This fitting holds the top of a drone's front landing leg against the flat underside of its frame. Take as datum the point where the leg's axis meets that face.

The leg is a 34.925 mm tube, 2 mm wall, leaning 15.9° from square. It ends 17 mm down its axis from the datum. Two 5.5 mm holes cross it 55 and 85 mm down, square to the direction of lean. The frame offers four M5 threads, at ±16 mm along the lean and ±29 mm across it.

In a hard landing the leg pushes up with 1,030 N and bends the joint with up to 160 N m. The leg must come out for repair. It lives with mud, fertiliser and hosing. We build 40,000 a year.

A leaning tube on a flat face needs a flange and a sleeve at 15.9° to each other. Die casting in A380 makes both at once if the die opens along the leg, so the sleeve tapers by 0.7° a side.

The flange is about 55 x 73 mm and 5 mm thick. If 160 N m tips it about its edge, 27 mm from the middle, each of the two far screws pulls about 1.75 kN. That is 123 MPa in an M5.

The sleeve reaches 100 mm from the datum, so it holds 83 mm of tube and both cross bolts. Its wall runs from 4 mm at the top to 3 mm at the mouth. The seat is cast undersize and bored to 35.1 mm, because a drafted hole would grip the tube only at one end. A chamfer leads the tube in, and a step in the bore stops it at 17 mm.

The outside corner where the sleeve meets the flange has a 2 mm radius all round, because the leg's bending passes through it. A sharp corner there can start a crack in the casting, and the matching edge of the die wears fast. The flange and the screw heads leave room for the radius.

CAD program (FreeCAD, mm):

```python
"""Front leg socket."""

import math
import FreeCAD as App
import Part
from FreeCAD import Vector

CLEAR = {3: 3.4, 4: 4.5, 5: 5.5, 6: 6.6, 8: 9}
LEAD_IN = 0.8
NY = Vector(0, -1, 0)


def tan(a):
    return math.tan(math.radians(a))


def four(x, y):
    return [(x, y), (-x, y), (-x, -y), (x, -y)]


DECK = App.Placement(Vector(0, 60, 698), App.Rotation(Vector(1, 0, 0), -2.4))
LEG_SEAT = 35.1
SKID_LEAN = 0.24
LEG_RAKE = {"front": -0.11, "rear": 0.62}  # y for each mm of height
LEG_GAP, LEG_SOCKET_L, LEG_BOLTS, LEG_SOCKET_D, FLANGE_T, FLANGE_SCREWS = 17, 100, (55, 85), 44, 5, four(16, 29)
LEG_WAY = {end: Vector(-SKID_LEAN, rake, 1) for end, rake in LEG_RAKE.items()}
DECK_NORMAL = DECK.Rotation.multVec(Vector(0, 0, 1))
LEG_TILT = {end: math.degrees(way.getAngle(DECK_NORMAL)) for end, way in LEG_WAY.items()}


def rect(w, h, r, z):
    """A rectangle with rounded corners, as a wire at height z."""
    arcs = [
        Part.makeCircle(r, Vector(x, y, z), Vector(0, 0, 1), 90 * i, 90 * i + 90)
        for i, (x, y) in enumerate(four(w / 2 - r, h / 2 - r))
    ]
    edges = []
    for arc, following in zip(arcs, arcs[1:] + arcs[:1]):
        edges += [arc, Part.makeLine(arc.Vertexes[-1].Point, following.Vertexes[0].Point)]
    return Part.Wire(edges)


def drafted_disc(d, z0, z1, draft):
    """A round boss or core from z0 up to z1; it narrows by the draft."""
    return Part.makeCone(d / 2, d / 2 - (z1 - z0) * tan(draft), z1 - z0, Vector(0, 0, z0))


def under(place):
    """All that lies on the back of a plane."""
    box = Part.makeBox(400, 400, 200, Vector(-200, -200, -200))
    return box.transformed(place.toMatrix())


def socket_face(end):
    """The flange's face in the leg socket's own frame, whose z runs down the leg."""
    return App.Placement(Vector(0, 0, 0), App.Rotation(Vector(0, 1, 0), -LEG_TILT[end]))


def leg_socket_holes(end):
    face = socket_face(end)
    along = face.Rotation.multVec(Vector(0, 0, 1))
    r = CLEAR[5] / 2
    screws = [Part.makeCylinder(r, FLANGE_T + 2, face.multVec(Vector(x, y, -1)), along) for x, y in FLANGE_SCREWS]
    bolts = [Part.makeCylinder(r, LEG_SOCKET_D + 2, Vector(0, LEG_SOCKET_D / 2 + 1, z), NY) for z in LEG_BOLTS]
    return screws + bolts


end = "front"

face = socket_face(end)
inset = 50 * tan(1.5)
socket = Part.makeLoft([rect(54, 74, 10, -20), rect(54 - 2 * inset, 74 - 2 * inset, 10 - inset, 30)], True, True)
socket = socket.common(under(face * App.Placement(Vector(0, 0, FLANGE_T), App.Rotation())))
socket = socket.fuse(drafted_disc(LEG_SOCKET_D, -20, LEG_SOCKET_L, 0.7)).removeSplitter()

# the leg's bending passes through this corner
corner = [
    e for e in socket.Edges
    if all(math.hypot(v.X, v.Y) < LEG_SOCKET_D / 2 and abs(v.Z) < LEG_GAP for v in e.Vertexes)
]
socket = socket.makeFillet(2, corner)
socket = socket.cut(under(face))
socket = socket.cut(drafted_disc(32, -20, LEG_GAP + 0.4, 1))

# A small flat on a rim, where the gate is cut off.
gate_x = min(v.X for v in socket.Vertexes) + 0.1
socket = socket.cut(Part.makeBox(100, 200, 200, Vector(gate_x - 100, -100, -100)))

socket = socket.cut(Part.makeCylinder(LEG_SEAT / 2, LEG_SOCKET_L - LEG_GAP, Vector(0, 0, LEG_GAP)))

# The chamfer of the bore's mouth
lead_in = Part.makeCone(
    LEG_SEAT / 2 - 2 * LEAD_IN, LEG_SEAT / 2 + LEAD_IN, 3 * LEAD_IN, Vector(0, 0, LEG_SOCKET_L - 3 * LEAD_IN)
)
socket = socket.cut(lead_in)

for hole in leg_socket_holes(end):
    socket = socket.cut(hole)

result = socket
Part.show(result)
```
